An air-driven glove curls a paralysed index finger by pushing its tip forward from above. This part lies on the back of the finger, ties tip to hand, and carries the hardware. All positions are along the finger from the front edge of the hand panel.

- Finger joints at 5.5, 44.5 and 70.5 mm, 10 mm under the part's middle; total curl 180°.
- It may resist that curl with about 10 N at most.
- Knuckle holder, 15 mm wide: two oval studs, 6 × 3 mm, at −3.5 and −14.5 mm. The part is sewn under the hand panel there.
- Six oval studs, 6 × 3 mm, from 12 to 77 mm at 13 mm pitch.
- Tip stud, 10 × 7 mm, at 93.75 mm, under a cap that starts at 89 mm; 20 N forward. The stud stands on a foot plate under the part, which is sewn to it through three eyes on each side of the hole; these stitches carry the thrust. Stitching along both edges takes over the part's pull between tip and hand once the full curl is reached. All ovals lie across the finger.
- A fingertip pocket, 29 mm wide with a nearly half-round end at 111 mm, is sewn on under its edge.
- Worn on damp skin; 20,000 a year.

The curl decides the material. Over three joints the part must grow by 3.14 × 10 = 31 mm, and between hand and tip it has 89 mm to do it in: 35%. I use 2 mm stretch neoprene, cut along its wales, which gives that stretch at about 10 N.

It is one strip, die-cut with all its holes in the same stroke, so no seam crosses the stretching length and the stud pitch is fixed by the die.

The holes are 6.4 × 3.2 mm, and 10.4 × 7.2 mm at the tip: enough play to slip over the studs without letting them wander. The tip's hole alone would gape under 20 N, so it only locates its stud, and the foot plate's stitches beside it take the thrust. The tail is 15 mm wide, like the holder, and reaches back to −21 mm, past the rear stud. From there the strip is 22 mm wide, with a lobe on the thumb side, and it flares to 29 mm beyond the middle joint to match the pocket's edge. The tip is nearly a half round, with corners of 13.9 mm radius.

The part in build123d (millimetres):

```python
"""Index backing."""

import math
from build123d import *

FABRIC = 2
CUFF_DEPTH = 42
WRIST_LIFT = 35
STRAP_DEPTH = CUFF_DEPTH + FABRIC
WRIST_Z = STRAP_DEPTH + 0.5
FOLD = 1.8
FOLDS = 4
NECK_FREE = 1.9  # between the folds and the holder or cap
PITCH = 13
GROUP_L = FOLDS * FOLD
FIRST_GROUP = NECK_FREE + GROUP_L / 2  # from the holder's front
CAP_L = 9.5
HOLDER_L = 18
HOLDER_W = 15
HOLDER_STUDS = (5.5, -5.5)  # it takes the thrust's moment on two studs
POST = (6, 3)
CAP_POST = (10, 7)
HOLE_PLAY = (0.4, 0.2)  # of a shoulder in its hole in the fabric
FINGER_W, THUMB_W = 29, 31
WAIST_W = 22
FLARE = 8.5  # from the waist to the middle joint; the full width starts 1.5 beyond that
TAIL_L = 21  # under the hand panel and the holder
FINGER_END = {"Middle": 22, "Little": 19, "Thumb": 19}  # the fabric's tip beyond the cap's rear face
THUMB_WING = (14, 43, 11)  # its backing wraps down both sides: from, to, how deep
WING_SIDE, WING_FLARE, WING_R = 13.5, 12, 4.5
JOINT_GAP = 2.5  # the linings stop so far from the middle joint


def seat(x, y, z, yaw=0, pitch=0, roll=0):
    return Pos(x, y, z) * Rot(0, 0, yaw) * Rot(pitch, 0, 0) * Rot(0, roll, 0)


def point(place, x, y, z=0):
    return (place * Pos(x, y, z)).position


def way(place, x, y, z):
    return point(place, x, y, z) - place.position


WRIST = Pos(0, 0, WRIST_Z)
HAND = WRIST * Rot(WRIST_LIFT, 0, 0)
DIGIT = {
    "Index": HAND * seat(37.5, 41, -FABRIC, 1.5),
    "Middle": HAND * seat(9.5, 48.5, -FABRIC, 4.5),
    "Ring": HAND * seat(-10, 39, -FABRIC, 16),
    "Little": HAND * seat(-31, 34.3, -10, 28, -13, -8),
    "Thumb": WRIST * seat(63, 13, -12, -44.5, 23.5, 100),
}
FINGERS = ["Index", "Middle", "Ring", "Little"]
LONG = FINGERS[:3]
GROUPS = {"Index": 7, "Middle": 7, "Ring": 7, "Little": 5, "Thumb": 6}
HINGES = {d: (1, 3, 5) if d == "Little" else (1, 4, 6) for d in DIGIT}  # the fold groups over the wearer's joints


def group_y(n):
    return FIRST_GROUP + (n - 1) * PITCH


def clip_y(n):
    return group_y(n) + PITCH / 2


def cap_y(digit):
    return group_y(GROUPS[digit]) + FIRST_GROUP


def joint_y(digit, k):
    return group_y(HINGES[digit][k])


def lining_y(digit):
    """Where the tip lining starts."""
    return joint_y(digit, 1) + JOINT_GAP


def tip_y(digit):
    return cap_y(digit) + FINGER_END["Middle" if digit in LONG else digit]


def half_width(digit):
    return (THUMB_W if digit == "Thumb" else FINGER_W) / 2


def studs_y(digit):
    return [y - HOLDER_L / 2 for y in HOLDER_STUDS] + [clip_y(n) for n in range(1, GROUPS[digit])]


def eased(corners):
    """Corners (x, y) or (x, y, radius), each radius cut down to what its two sides have room for."""
    spots = [Vector(c[0], c[1]) for c in corners]
    halves = [math.tan(math.radians((b - a).get_angle(c - b)) / 2) for a, b, c in zip(spots[-1:] + spots, spots, spots[1:] + spots[:1])]
    wants = [(c[2] if len(c) > 2 and half > 0.01 else 0) * half for c, half in zip(corners, halves)]
    shares = [min(1, 0.96 * (b - a).length / max(u + v, 1e-9)) for a, b, u, v in zip(spots, spots[1:] + spots[:1], wants, wants[1:] + wants[:1])]
    return [(p.X, p.Y, want * min(shares[k - 1], shares[k]) / half if want else 0) for k, (p, want, half) in enumerate(zip(spots, wants, halves))]


def rounded_path(spots, radii, closed=False):
    """Straight runs through the spots, with an arc of the given radius in each corner."""
    edges, ends = [], []
    for k, (b, radius) in enumerate(zip(spots, radii)):
        if not radius:
            ends.append((b, None, b))
            continue
        back, on = (spots[k - 1] - b).normalized(), (spots[(k + 1) % len(spots)] - b).normalized()
        half = math.radians(back.get_angle(on)) / 2
        ends.append((b + back * (radius / math.tan(half)), b + (back + on).normalized() * (radius / math.sin(half) - radius), b + on * (radius / math.tan(half))))
    for k, (start, middle, end) in enumerate(ends):
        if middle is not None:
            edges.append(Edge.make_three_point_arc(start, middle, end))
        onward = ends[(k + 1) % len(ends)][0]
        if (closed or k + 1 < len(ends)) and (onward - end).length > 1e-6:
            edges.append(Edge.make_line(end, onward))
    return Wire(edges)


def rounded(corners):
    """The face inside a polygon with round corners, looking up."""
    corners = eased(corners)
    if sum(a[0] * b[1] - a[1] * b[0] for a, b in zip(corners, corners[1:] + corners[:1])) < 0:
        corners.reverse()
    return Face(rounded_path([Vector(x, y) for x, y, _ in corners], [r for *_, r in corners], closed=True))


def mirrored(half):
    """A polygon's right half, and its left."""
    return half + [(-x, *rest) for x, *rest in reversed(half) if x]


def facing(place, origin, normal):
    return Plane(point(place, *origin), z_dir=way(place, *normal))


class Cloth:
    """A flat pattern and how it lies when worn: flat faces with a round bend between each two.

    The pattern's z = 0 is the outer side. Face 0 lies at the given place, and each fold adds a face.
    """

    def __init__(self, place, thick=FABRIC):
        self.place, self.thick = place, thick
        self.faces, self.folds, self.outline, self.slots = [Location()], {}, [], []

    def fold(self, face, plane, radius):
        """Bends from a face into the plane; the radius is the outer side's, negative in a hollow."""
        into = (self.place * self.faces[face]).inverse()
        normal, origin = way(into, *plane.z_dir), point(into, *plane.origin)
        across = Vector(normal.X, normal.Y).normalized() * math.copysign(1, radius)
        angle = math.acos(normal.Z)
        start = origin.dot(normal) / across.dot(normal) - abs(radius) * math.tan(angle / 2)
        new, length = len(self.faces), abs(radius - self.thick / 2) * angle
        self.folds[new] = (face, Plane(across * start, x_dir=across, z_dir=(0, 0, 1)).location, radius, length, plane.origin)
        self.faces.append(self.ruling(new, length) * Pos(-length, 0, 0) * self.folds[new][1].inverse())
        return new

    def ruling(self, fold, run):
        """The line across a bend, so far into it: y along the line, z out of the cloth."""
        face, line, radius, _, _ = self.folds[fold]
        return self.faces[face] * line * Pos(0, 0, -radius) * Rot(0, math.degrees(run / (radius - self.thick / 2)), 0) * Pos(0, 0, radius)

    def flat(self, face, spot, radius=0):
        """A spot on a face, as a corner of the pattern."""
        p = point((self.place * self.faces[face]).inverse(), *spot)
        return (p.X, p.Y, radius)

    def cross(self, fold, plane, share=0.5, radius=0):
        """Where the plane crosses a bend, as a corner of the pattern."""
        _, line, _, length, _ = self.folds[fold]
        there = self.place * self.ruling(fold, share * length)
        p = point(line, share * length, (plane.origin - there.position).dot(plane.z_dir) / way(there, 0, 1, 0).dot(plane.z_dir))
        return (p.X, p.Y, radius)

    def rim(self, fold, plane):
        """The edge that a plane leaves over a whole bend."""
        return [self.cross(fold, plane, share, 200) for share in (0.02, 0.26, 0.5, 0.74, 0.98)]

    def worn(self, x, y, folds=()):
        """The place of a spot of the pattern, which lies on face 0 or past one of these bends."""
        for fold in folds:
            _, line, _, length, _ = self.folds[fold]
            run, along, _ = point(line.inverse(), x, y)
            if run > 0:
                return self.place * (self.ruling(fold, run) * Pos(0, along, 0) if run < length else self.faces[fold] * Pos(x, y, 0))
        return self.place * Pos(x, y, 0)

    def slot(self, face, place, post=POST):
        """A hole for the stud that stands at this place."""
        length, width = (size + play for size, play in zip(post, HOLE_PLAY))
        (x0, y0, _), (x1, y1, _) = (self.flat(face, point(place, side * (length - width) / 2, 0)) for side in (-1, 1))
        self.slots.append(((x0, y0), (x1, y1), width))

    def pattern(self):
        with BuildSketch() as pattern:
            add(rounded(self.outline))
            for a, b, width in self.slots:
                SlotCenterPoint(((a[0] + b[0]) / 2, (a[1] + b[1]) / 2), b, width, mode=Mode.SUBTRACT)
        return pattern.sketch.face()

    def divided(self):
        """The pattern's flat faces, and for each bend its lines across as (run, from y, to y)."""
        pattern = self.pattern()
        flats, bends = {0: pattern}, {}
        beyond = lambda line, run: line * Pos(run + 500, 0, 0) * Face.make_rect(1000, 1000)
        for new, (face, line, _, length, mark) in self.folds.items():
            mark = Vector(*self.flat(new, mark)[:2])
            flap = min((flats[face] & beyond(line, 0)).faces(), key=lambda f: f.distance_to(mark))
            flats[face], flats[new] = (flats[face] - flap).face(), (flap & beyond(line, length)).face()
            middle, bends[new] = (flap - flats[new]).face().center(), []
            for run in (length * k / 12 for k in range(13)):
                across = min((pattern & Edge.make_line(point(line, run, -400), point(line, run, 400))).edges(), key=lambda e: e.distance_to(middle))
                bends[new].append((run, *sorted(point(line.inverse(), *(across @ end)).Y for end in (0, 1))))
        return flats, bends

    def solids(self):
        """The bends and the faces, each as a solid."""
        flats, bends = self.divided()
        cut = lambda fold, run, y0, y1: self.ruling(fold, run) * Wire.make_polygon([(0, y0, 0), (0, y1, 0), (0, y1, -self.thick), (0, y0, -self.thick)])
        return [Solid.make_loft([cut(fold, *line) for line in lines]) for fold, lines in bends.items()] + [self.faces[k] * Solid.extrude(flat, (0, 0, -self.thick)) for k, flat in flats.items()]


ROOT_EDGES = {  # the right edge and the left edge, outward; the webs of the hand lie between them
    "Index": ([(11, 1, 2), (11, 16, 6), (15.5, 24, 6), (11.5, 31, 6)], [(-11, 1, 2)]),
    "Middle": ([(11, 1, 2)], [(-10.5, 1, 2), (-12.6, 22, 10)]),
    "Ring": ([(10, 1, 2), (12.5, 29, 10)], [(-8, 1, 2), (-8, 18, 6), (-11, 24, 6)]),
    "Little": ([(7.5, 13, 3)], [(-10, 1, 2)]),
}


def tip_corners(digit, start):
    half = half_width(digit)
    return mirrored([(half, start), (half, tip_y(digit), half)])


def backing_cloth(digit):
    """A digit's backing, with a hole for each stud on it."""
    cloth = Cloth(Location())
    tail = lambda side: [(side * HOLDER_W / 2, -TAIL_L, 3), (side * HOLDER_W / 2, -3, 3)]
    if digit == "Thumb":
        start, end, deep = THUMB_WING
        edges = []
        for side in (1, -1):
            wall = seat(side * WING_SIDE, start, 0, -side * WING_FLARE)
            wing = cloth.fold(0, facing(wall, (0, 15, -deep / 2), (side, 0, 0)), WING_R)
            corner = lambda y, z, radius: cloth.flat(wing, point(wall, 0, y - start, z), radius)
            edges.append([tail(side)[0], (side * HOLDER_W / 2, start - 1, 1), corner(start + 4, -deep, 5), corner(end - 8, -deep, 5), (side * (THUMB_W / 2 - 1), end, 1)])
    else:
        edges = [tail(side) + edge + [(side * WAIST_W / 2, joint_y(digit, 1) - FLARE, 10)] for side, edge in zip((1, -1), ROOT_EDGES[digit])]
    cloth.outline = edges[0] + tip_corners(digit, lining_y(digit) - 1) + edges[1][::-1]
    for y in studs_y(digit):
        cloth.slot(0, Pos(0, y, 0))
    cloth.slot(0, Pos(0, cap_y(digit) + CAP_L / 2, 0), CAP_POST)
    return cloth


def along(digit, y):
    return DIGIT[digit] * Pos(0, y, 0)


cloth = backing_cloth("Index")

solids = cloth.solids()
with BuildPart() as piece:
    add(solids[0].fuse(*solids[1:], tol=1e-4) if cloth.folds else solids[0])

result = piece.part
```
